A cross of four spokes carries a reinforcing cage inside a turning drum. Two of its spokes are bolted to slotted brackets, so the cross can be lined up by hand. This part is the shoulder on which such a spoke stands.
- Datums: the drum's axis, and the bracket face on which the spoke lies.
- The drum's bore has a radius of 770 mm.
- The bracket is 200 mm wide and lies behind the datum face; the shoulder goes in front of it.
- The spoke is 40 mm wide. Its end is turned to a radius of 754.9 mm, with a 5 mm chamfer next to the bracket.
- The spoke may stand up to 5.5° to either side of the bracket's middle.
- When the spoke points down, the shoulder takes 22.1 kN without help from bolt friction.
- The four spokes must stand central in the ring.
- Yearly need: 240.

Bolts in a slot hold by friction alone, so the cage's weight needs a solid step that works at every setting of the spoke. An arc about the drum's axis does that: the spoke finds the same radius wherever it stands.

The arc is 200 mm wide, like the bracket. With the spoke 5.5° off centre, its far edge is 92 mm from the middle, so it still rests on the shoulder across its full width.

The piece is 15 mm S235. The spoke's chamfer takes 5 mm of that, which leaves 10 × 40 mm in contact: 22,100 / 400 = 55 MPa, well below the steel's 235 MPa yield.

It is laser-cut with stock on the inside, welded in, then bored to a radius of 755 mm together with the ring's running surface. Welding distortion is cut away, and the spoke end has 0.1 mm of play.

CAD program (OpenSCAD, mm):

```openscad
// Spoke seat. The shoulder beside a slotted bracket, bored about the ring's axis,
// so that it bears the spoke wherever that stands in the slot.

$fn = 1440;

BORE_R = 770;
DRUM_R = 780;
SPOKE_SEAT_R = 755;
SPOKE_SEAT_T = 15;
SLOT_BRACKET_W = 200;

module spoke_seat_outline() {
    intersection() {
        difference() {
            circle(BORE_R);
            circle(SPOKE_SEAT_R);
        }
        translate([0, -SLOT_BRACKET_W / 2])
            square([DRUM_R, SLOT_BRACKET_W]);
    }
}

linear_extrude(SPOKE_SEAT_T)
    spoke_seat_outline();
```
